Cross member at each end of a telescopic fork's carriage, joining its two side bars. The datum is the middle of the top face, on the line of the springs.
- The side bars' inner faces are at ±64, and their lower edges 12.5 below the top face.
- Two springs of 24 diameter stand on the top at ±43. Each brings 225 N, or 1.2 kN when bottomed.
- A shoulder screw goes down through each spring. Its M6 end reaches 11 below the top face.
- At the fork's tip a bent nose plate lies against the outer edge, 16.5 from the datum. It is held by two M4 screws at ±22, 6 below the top, and its inside corners have a radius of 25.5 centred at ±52, 9 inward of the springs' line.
- A floating tray starts 13.5 inward of the datum. At the fork's root the motor on that tray comes nearer, to 13.
- One shape should serve both ends. 1200 a year.

Strength hardly matters: 1.2 kN acting 21 from a bar is 25 N m, or about 55 MPa where the plate is narrowest. The threads set the thickness. The shoulder screws reach 11 down, so I take 12 plate and tap it through. That also leaves enough metal round the M4 threads in the edge, which are 10 deep.

S235 is laser-cut and welded between the bars at its full 128 length. All threads follow in the welded carriage, so that weld shrinkage can't move the springs' screws.

The outer edge lies 16.5 from the springs' line and backs the nose plate. Square corners would foul that plate's bends, so both are cut off, 14 along and 8 back. The inner edge is only 10.5 from the line and keeps 3 from the tray, and 2.5 from its motor. Each spring overhangs this edge by 1.5 at most, over a sixth of its turn, and stands on the rest. The piece is symmetrical and is simply turned round for the other end, where its edge threads stay empty.

The model, in CadQuery:

```python
"""Carriage tie."""

import cadquery as cq

SIDES = (-1, 1)
PITCH = {3: 0.5, 4: 0.7, 5: 0.8, 6: 1, 8: 1.25, 10: 1.5, 12: 1, 18: 1}  # 12 and 18 are fine threads
FORK_NOSE_HOLES = 44
BAR_U = 64
TIE_T = 12
TIE_IN = 10.5
TIE_OUT = 16.5
SPRING_U = 43


def blind_holes(places, d, depth):
    """Tapped to depth, against y; the drill goes on, and ends in its point."""
    core, more = d - PITCH[d], 2.5 * PITCH[d]
    tool = (
        cq.Workplane("XY")
        .polyline([
            (0, 0),
            (d / 2, 0),
            (d / 2, -depth),
            (core / 2, -depth),
            (core / 2, -depth - more),
            (0, -depth - more - 0.3 * core),
        ])
        .close()
        .revolve(360, (0, 0), (0, 1))
    )
    return [tool.translate(place) for place in places]


half = [(BAR_U, -TIE_IN), (BAR_U, TIE_OUT - 8), (BAR_U - 14, TIE_OUT)]
tie = (
    cq.Workplane("XY")
    .polyline(half + [(-x, y) for x, y in reversed(half)])
    .close()
    .extrude(-TIE_T)
    .pushPoints([(s * SPRING_U, 0) for s in SIDES])
    .hole(6)
)
for drill in blind_holes([(s * FORK_NOSE_HOLES / 2, TIE_OUT, -TIE_T / 2) for s in SIDES], 4, 10):
    tie = tie.cut(drill)

result = tie
```
